Needed: 1,500 covers a year for a drone's tail light, to spread the light of its blue lamps and protect them from grass and stones. The cover goes over a circuit board 140.5 x 13 x 1.6 mm with 1 mm corners, whose forward face lies against a bracket and whose rear face carries the lamps. Two button-head screws, 24 mm either side of the middle, stand 1.4 mm above that rear face, and a 1.5 mm hexagon key must reach them with the cover in place. The battery slides past above, so nothing may rise more than 8.5 mm over the board's middle line.

Translucent polycarbonate of a diffusing grade spreads the light and survives stones that would crack acrylic. A clear grade would not do, as the flat rear wall spreads nothing by its shape. A thin five-sided shell of this length suits injection moulding, with 1.5 degrees of draft inside and out.

The cover measures 143.3 x 15.8 x 4.8 mm, so it reaches 7.9 mm above the middle line. A rebate of 140.8 x 13.3 mm takes the board to its full 1.6 mm thickness, and the board's edge is glued there. A ledge about 0.5 mm wide stops it. Behind the ledge, 2 mm of depth clears the 1.4 mm screw heads.

The rear wall is 1.2 mm. The sides are about 1.25 mm at the rebate and 1.75 mm behind it. Two 2.6 mm holes let the key through, so the light can be unscrewed without breaking the glue. The heads have only 0.6 mm before they press on the rear wall, so the two M2.5 screws are loosened by turns, one turn (0.45 mm) at a time, and the light is drawn back with them. The outer rear edges are rounded by 0.8 mm.

CAD program (OpenSCAD, mm):

```openscad
// Light bar lens. z = 0 is the board's forward face; +z points to the rear and +y up.

$fn = 96;

BAR_SCREW_X = 24;
BAR_BOARD = [140.5, 13, 1.6];
BAR_LENS = [143.3, 15.8, 4.8];
BAR_WALL = 1.2;
KEY_HOLE = 2.6;  // a hexagon key reaches the screws under the lens

DRAFT = 1.5;  // degrees
LENS_CORNER = 1.5;
LENS_FILLET = 0.8;
ROOM_CORNER = 0.6;
eps = 0.01;

// Hulls a copy of the child at each corner of a rectangle.
module hull_corners(length, height, r) {
    hull()
        for (x = [-1, 1], y = [-1, 1])
            translate([x * (length / 2 - r), y * (height / 2 - r), 0])
                children();
}

// A drafted pocket, carried on below z = 0 by eps.
module pocket(length, height, depth) {
    hull_corners(length, height, ROOM_CORNER)
        translate([0, 0, -eps])
            cylinder(
                h = depth + eps,
                r1 = ROOM_CORNER + eps * tan(DRAFT),
                r2 = ROOM_CORNER - depth * tan(DRAFT)
            );
}

// The board's rebate, and the room for the lamps behind it.
module lens_room() {
    length = BAR_BOARD[0];
    height = BAR_BOARD[1];
    thick = BAR_BOARD[2];
    pocket(length + 0.3, height + 0.3, thick);
    translate([0, 0, thick])
        pocket(length - 0.8, height - 0.8, BAR_LENS[2] - BAR_WALL - thick);
}

// One corner of the lens: drafted side, rounded into the rear face.
module lens_corner() {
    arc_z = BAR_LENS[2] - LENS_FILLET;
    arc_x = LENS_CORNER - arc_z * tan(DRAFT) - LENS_FILLET / cos(DRAFT);
    steps = 24;
    rotate_extrude()
        polygon(concat(
            [[0, 0], [LENS_CORNER, 0]],
            [for (i = [0:steps])
                let (a = DRAFT + (90 - DRAFT) * i / steps)
                [arc_x + LENS_FILLET * cos(a), arc_z + LENS_FILLET * sin(a)]],
            [[0, BAR_LENS[2]]]
        ));
}

module lens() {
    difference() {
        hull_corners(BAR_LENS[0], BAR_LENS[1], LENS_CORNER)
            lens_corner();
        lens_room();
        for (s = [-1, 1])
            translate([s * BAR_SCREW_X, 0, BAR_LENS[2] - 2 * BAR_WALL])
                cylinder(h = 2 * BAR_WALL + eps, r1 = KEY_HOLE / 2 - 0.1, r2 = KEY_HOLE / 2);
    }
}

lens();
```
